- First gear of a valve actuator, on the shaft of a 4,500 rpm motor; peak torque 27 N mm, reversing.
- Datum: the motor's mounting face, z = 0.
- Shaft: 3.98 mm, ending at z = 19, with a flat 1.5 mm from the axis from z = 5 up.
- Mating wheel: 48 teeth, module 0.6, 20°, axis 19.5 mm away, teeth from z = 16.5 to 19.
- Below: two screw heads up to z = 6.5, 11 mm from the axis. Above: a plate at z = 19.6.
- Must come off again for a motor change.
- Grease-lubricated; 2,000 a year.

Centre distance and module give 2 x 19.5 / 0.6 - 48 = 17 teeth. That is also the smallest count that a 20° hob cuts without undercutting.

The teeth are 5 mm long and end level with the shaft. They cover the 2.5 mm wheel and leave 2.5 mm spare below it.

To be removable, the pinion is held by an M2 set screw on the shaft's flat, in a hub 6 mm long under the teeth. The hub is 8.4 mm across, just under the 8.7 mm root circle, so the hob can run out over it. Its 2.2 mm wall gives the screw its thread and keeps it below the surface.

This gear turns fastest in the train, so it is 42CrMo4 with nitrided teeth. Bore and blank are turned in one chucking, and the teeth are hobbed on the bore so that they run true.

CAD program (FreeCAD, mm):

```python
"""Motor pinion. Here z = 0 is the underside of the teeth, 14 mm above the motor's mounting face."""

import FreeCAD as App
import Part
from FreeCAD import Vector
from math import acos, cos, degrees, pi, radians, sin, tan

MODULE = 0.6
BACKLASH = 0.08
PINION_Z = 17
MOTOR_PINION_T = 5
PINION_HUB_D = 8.4
PINION_HUB_H = 6
GRUB_D = 2
AXLE_D = 4


def polar(r, angle):
    return Vector(r * cos(radians(angle)), r * sin(radians(angle)), 0)


def gear_outline(teeth):
    """Involute spur teeth of 20 degrees with round roots, one tooth centred on +x."""
    pitch, pressure = MODULE * teeth / 2, radians(20)
    base = pitch * cos(pressure)
    foot, tip = max(base, pitch - MODULE), pitch + MODULE

    def half_tooth(r):
        a = acos(base / r)
        return degrees((pi * MODULE - BACKLASH) / (4 * pitch) + tan(pressure) - pressure - tan(a) + a)

    edges = []
    for k in range(teeth):
        mid, step = 360 * k / teeth, 360 / teeth
        rise, fall = ([polar(r, mid + side * half_tooth(r)) for r in (foot, pitch, tip)] for side in (-1, 1))
        root = polar(pitch - 1.25 * MODULE, mid + step / 2)
        edges += [
            Part.Arc(*rise).toShape(),
            Part.Arc(rise[2], polar(tip, mid), fall[2]).toShape(),
            Part.Arc(*fall[::-1]).toShape(),
            Part.Arc(fall[0], root, polar(foot, mid + step - half_tooth(foot))).toShape(),
        ]
    return Part.Face(Part.Wire(edges))


pinion = gear_outline(PINION_Z).extrude(Vector(0, 0, MOTOR_PINION_T))
hub = Part.makeCylinder(PINION_HUB_D / 2, PINION_HUB_H, Vector(0, 0, -PINION_HUB_H))
pinion = pinion.fuse(hub).removeSplitter()

axle = Part.makeCylinder(AXLE_D / 2, PINION_HUB_H + MOTOR_PINION_T + 2, Vector(0, 0, -PINION_HUB_H - 1))
pinion = pinion.cut(axle)

grub = Part.makeCylinder(GRUB_D / 2, PINION_HUB_D, Vector(0, 0, -PINION_HUB_H / 2), Vector(1, 0, 0))
pinion = pinion.cut(grub)

result = pinion
Part.show(result)
```
